- A coupling nut that draws the cable's plug down onto a pool robot, and is undone by hand, with wet fingers.
- Datum: 16 mm below the top of the robot's socket post, which has an M36 × 1.5 outside thread over those 16 mm.
- The plug's flange, 33 across and 8 thick, rests on the post's top. Above it the plug's tail is 25 across.
- A rubber boot, 42 across at its foot, begins 47 mm above the datum.
- A steel ring, bore 48, outside 55, 3 thick, is to snap round the nut's mouth and stop it spreading.
- The housing's window leaves a radius of 29 mm round the axis.
- Load: the cable's drag only; the robot is lifted by a cord.
- Chlorinated water and sun. 500 a year.

Fingers have to turn it, so the outside is as large as the window sensibly allows: 54 across, with 18 milled flutes 1.2 deep. It is turned from acetal, which slides on the post's thread without seizing and does not rust. Chlorine and sun do attack it slowly, so the bar must be a black, UV-stabilised copolymer, and the nut is looked over for chalking and cracks whenever the robot is serviced.

Inside, the M36 × 1.5 thread takes the post's 16 mm. Above it a bore of 34.5 clears the flange, and a roof at 24 mm bears on the flange's top. The neck is 26, so the nut turns freely round the 25 mm tail. It does not pass the 33 mm flange, so the boot and then the nut go on the cable before its maker moulds the plug on. For the same reason a cracked nut cannot be swapped at the pool: the cable goes back to its maker, who cuts the plug off, slides on a new nut and moulds on a new plug.

The mouth is stepped down to 48 for the steel ring. A lip 0.3 mm proud lets the ring be pushed on while the acetal gives, and then holds it.

Above the grip the outside tapers to 38 at 46 mm, 1 mm short of the boot and slimmer than its foot. A nut this size could be moulded, but the thread would need an unscrewing core; at 500 a year turning avoids that tool.

CAD program (CadQuery, mm):

```python
"""Arm nut. The plug's coupling nut: turned by hand, it draws the plug's flange onto the pedestal."""

import cadquery as cq

PEDESTAL_D = 36
ARM_THREAD = (PEDESTAL_D, 1.5)
ARM_THREAD_L = 16
PLUG_FLANGE, PLUG_TAIL = (33, 8), (25, 57)
NUT_D, NUT_FLUTES, NUT_H, NUT_RING, NUT_LIP = 54, 18, 46, (48, 55, 3), (0.3, 1.5)
BOOT_FLARE = 42


def solid_of(shape, bore=0):
    """A turned piece from its outside contour and a through bore."""
    section = [(bore / 2, shape[0][1]), *shape, (bore / 2, shape[-1][1])]
    return cq.Workplane("XZ").polyline(section).close().revolve(360, (0, 0, 0), (0, 1, 0))


NUT_ROOF = ARM_THREAD_L + PLUG_FLANGE[1]
NUT_NECK = PLUG_TAIL[0] + 1
NUT_SHAPE = [(NUT_D / 2, NUT_LIP[1] + NUT_RING[2]), (NUT_D / 2, 27), (NUT_D / 2 - 3, 32), (NUT_D / 2 - 3, 35), (BOOT_FLARE / 2 - 2, NUT_H)]
NUT_SEAT = [(NUT_RING[0] / 2 + dr, z) for dr, z in ((-0.3, 0), (NUT_LIP[0], NUT_LIP[1] - 0.3), (NUT_LIP[0], NUT_LIP[1]), (0, NUT_LIP[1]), (0, NUT_SHAPE[0][1]))]
FLUTE_D, FLUTE_DEPTH, FLUTE_L = 6, 1.2, 22

thread = cq.Workplane("XY").circle(ARM_THREAD[0] / 2).extrude(ARM_THREAD_L + 2)
core = cq.Workplane("XY").circle((ARM_THREAD[0] - ARM_THREAD[1]) / 2).extrude(NUT_ROOF)
flutes = (
    cq.Workplane("XY")
    .polarArray(NUT_D / 2 + FLUTE_D / 2 - FLUTE_DEPTH, 0, 360, NUT_FLUTES)
    .circle(FLUTE_D / 2)
    .extrude(FLUTE_L)
)

result = solid_of(NUT_SEAT + NUT_SHAPE, NUT_NECK).cut(thread).cut(core).cut(flutes)
```
